At the elbow end of a robot's arm, this part couples the tube to the elbow joint, which must come off with a spanner. Heights count from the joint's port face toward the tube.

- Port: 95 mm bore, 8 mm deep. Ten M4 hexagon screws are already in it, on a 106 mm circle at ±30 to ±150° in steps of 30°. Their heads, with 8 mm washers, are 3.5 mm high and clamp 3.5 mm.
- An M3 locking screw at 180° and -4.2 mm reaches in to radius 45.5 mm.
- A rubber ring, 120 mm outside, closes the screws' gap. It grips a 116 mm lip from 8.5 to 10 mm, under a shoulder.
- Tube: 107.95 mm outside, starting at 22 mm, bored to 102.6 mm for 29 mm; 3 mm clocking pin at 28 mm, 0°.

Wires pass inside. Bending reaches 200 N m. 1,500 a year.

The screws stay in the port, so this flange has keyholes. Each has an 8.6 mm round end, which passes the washer, and a 4.5 mm slot. A twist of 8.6° brings the slots under the heads.

The spanner needs room, so a 5 mm gap is turned behind the 3.5 mm rim, against heads of 3.5 mm. The neck there is 96 mm outside, which clears the washers by 1 mm, and 90 mm inside. Bending by 200 N m gives 200,000 / 19,800 mm³ = 10 MPa there.

Above the gap stand the rubber ring's lip and shoulder, and a cone that leads down to the tube's diameter. A 102.4 mm plug is bonded 28 mm deep into the tube, with a 3 mm cross hole for the pin.

A 94.92 mm spigot centres the flange in the port, and its 3.2 mm notch takes the locking screw. The part is turned from 6061-T6 tube, its keyholes are milled, and it is anodised.

CAD program (CadQuery, mm):

```python
"""Upper arm tip flange."""

import math
import cadquery as cq

CLEAR = {4: 4.5}
LEAD_IN = 0.5
SLIP = 0.08
LIP = 1.5
RING_WALL = 1
SPIGOT, SPIGOT_WALL, NOTCH = 7, 2.5, 3.2

# medium joint module
r, rim, barrel_z = 120 / 2, 3.5, 10
port_bore, circle, screws, screw = 95, 106, 10, 4
keyhole, key_travel = 8.6, 8
twist = math.degrees(key_travel / (circle / 2))
step = 360 / (screws + 2)
screw_angles = [side * step * (k + 1) for side in (1, -1) for k in range(screws // 2)]

# upper arm tube
TUBE_LAP, TUBE_BOND, TUBE_SKIM = 28, 0.1, 0.5
TUBE_PIN, TUBE_PIN_LENGTH, TUBE_PIN_AT = 3, 6, 6
d, wall, collar = 107.95, 3.175, 12
end = barrel_z + collar
seat_r = d / 2 - wall + TUBE_SKIM
plug_r = seat_r - TUBE_BOND


def chamfered(points):
    """The corners of an outline; a third number on a corner is its chamfer."""
    out = []
    for k, (r, z, *size) in enumerate(points):
        for other in (points[k - 1], points[(k + 1) % len(points)]) if size else ():
            share = size[0] / math.dist((r, z), other[:2])
            out.append((r + (other[0] - r) * share, z + (other[1] - z) * share))
        out += [] if size else [(r, z)]
    return out


def keyhole_cutter():
    """One of the coupling's keyholes: the screw's head passes the round end, and a twist brings it over the slot."""
    half = math.radians(twist / 2)
    slot = (
        cq.Workplane("XY")
        .center(circle / 2 * math.cos(half), 0)
        .slot2D(circle * math.sin(half) + CLEAR[screw], CLEAR[screw], 90)
        .extrude(rim)
        .rotate((0, 0, 0), (0, 0, 1), twist / 2)
    )
    head = (
        cq.Workplane("XY")
        .center(circle / 2 * math.cos(2 * half), circle / 2 * math.sin(2 * half))
        .circle(keyhole / 2)
        .extrude(rim)
    )
    return slot.union(head)


def tip_flange_profile():
    spigot, mouth, bore = (port_bore - SLIP) / 2, port_bore / 2 - SPIGOT_WALL, round(plug_r - 3)
    neck, lip = math.floor(circle - keyhole - 1) / 2, r - 2 * RING_WALL
    return [(mouth, -SPIGOT, 0.3), (spigot, -SPIGOT, LEAD_IN), (spigot, 0), (r - 0.3, 0, 0.3), (r - 0.3, rim), (neck, rim), (neck, barrel_z - LIP),
            (lip, barrel_z - LIP), (lip, barrel_z), (r - 0.3, barrel_z), (r - 0.3, barrel_z + 1.5), (d / 2, end), (plug_r, end),
            (plug_r, end + TUBE_LAP, 1), (bore, end + TUBE_LAP, 0.3), (bore, end + 2), (mouth, end - 2)]


flange = (
    cq.Workplane("XZ")
    .polyline(chamfered(tip_flange_profile()))
    .close()
    .revolve(360, (0, 0), (0, 1))
)

cutter = keyhole_cutter()
for angle in screw_angles:
    flange = flange.cut(cutter.rotate((0, 0, 0), (0, 0, 1), angle))

# the notch in the spigot that the alignment screw enters
notch = (
    cq.Workplane("XY")
    .center(-(port_bore - SPIGOT_WALL) / 2, 0)
    .rect(SPIGOT_WALL + 1, NOTCH)
    .extrude(-SPIGOT)
)

# where a clocking pin enters the arm tube's skin
pin_hole = (
    cq.Workplane("YZ", origin=(d / 2, 0, end + TUBE_PIN_AT))
    .circle(TUBE_PIN / 2)
    .extrude(-2 * TUBE_PIN_LENGTH)
)

result = flange.cut(notch).cut(pin_hole)
```
